Each track sprocket of a picking robot overhangs the hull on a Ø25 shaft, and this part holds the shaft's outer bearing. From the outer face of the 3 mm hull wall, the bearing (25 x 52 x 15) lies from 46 to 61 mm out, the shaft is Ø32 from there to a Ø56 flange that starts at 69, and the track pulls at 85 with up to 1 kN. The shaft's other support is in the gearbox, 48 mm inside. The wall has a Ø60.3 hole and four Ø9 holes on an 82 mm circle, with the gearbox's M8 threads behind them. Wet soil gets in here. Quantity: 200 a year.

The bearing must be held close to the sprocket and in line with the gearbox, so I make a flanged barrel, turned from 6061 and anodised. A Ø60 spigot, 2.5 long, finds the hull's hole. The Ø98 flange is 10 thick, and its four screws pass on into the gearbox, so that the thin wall is clamped between two stiff faces. A spigot just as long as the wall is thick would meet the gearbox first with a sheet 0.2 under size, and the wall would stay loose. At 2.5 it still ends 0.3 short of the gearbox there.

The bearing goes in from the hull side, against a lip at the outer end, and a circlip holds it. The bore behind it is 54, so the ring slides freely until its 52 seat. Where it meets the bearing, the lip has a 46 bore, and covers no more than the outer ring's face. With that bore all the way out, a ring 7 mm wide would stay open round the Ø32 shaft, where wet soil packs against the bearing. So the lip closes in to Ø34 from 62 outward, which leaves 1 mm round the shaft and 1 mm before the bearing's inner ring. Fine soil still passes that gap, so the bearing is a 6205-2RS, with rubber seals on both sides. The barrel ends at 66, 3 mm short of the turning shaft flange.

With the pull at 85, the bearing carries 1 × 133 / 101.5 = 1.3 kN. At the flange that bends the Ø64 barrel, with its 5 mm wall, at about 5 MPa. Strength is therefore no concern.

The model, in CadQuery:

```python
"""Bearing housing."""

import cadquery as cq

HULL_T = 3
SPIGOT_L = HULL_T - 0.5  # stays clear of the gearbox when the sheet is thin
GEARBOX_PCD = 82
CLEAR = {2.5: 2.9, 3: 3.4, 4: 4.5, 5: 5.5, 6: 6.6, 8: 9, 10: 11}


def chamfered(rows):
    """Corners (radius, z) of a turned section given as (diameter, z) or (diameter, z, chamfer)."""
    points, corners = [cq.Vector(row[0] / 2, row[1]) for row in rows], []
    for k, (row, p) in enumerate(zip(rows, points)):
        sides = (points[k - 1], points[(k + 1) % len(points)])
        corners += [p + (q - p).normalized() * row[2] for q in sides] if len(row) > 2 else [p]
    return [(p.x, p.y) for p in corners]


OUTBOARD_Z = 46
BEARING_HOUSING = [(54, -SPIGOT_L, 0.5), (60, -SPIGOT_L, 0.5), (60, 0), (98, 0, 0.5), (98, 10, 1), (64, 10), (64, OUTBOARD_Z + 20, 1), (34, OUTBOARD_Z + 20, 0.5),
                   (34, OUTBOARD_Z + 16), (46, OUTBOARD_Z + 16),  # the lip closes in on the shaft, to keep soil off the 6205-2RS
                   (46, OUTBOARD_Z + 15), (52, OUTBOARD_Z + 15), (52, OUTBOARD_Z), (55, OUTBOARD_Z), (55, OUTBOARD_Z - 2.15), (52, OUTBOARD_Z - 2.15),
                   (52, OUTBOARD_Z - 6), (54, OUTBOARD_Z - 9)]  # DIN 472 groove for 52

result = (
    cq.Workplane("XZ")
    .polyline(chamfered(BEARING_HOUSING))
    .close()
    .revolve(360, (0, 0, 0), (0, 1, 0))
    .copyWorkplane(cq.Workplane("XY", origin=(0, 0, 10)))
    .polarArray(GEARBOX_PCD / 2, 45, 360, 4)
    .circle(CLEAR[8] / 2)
    .cutBlind(-10)
)
```
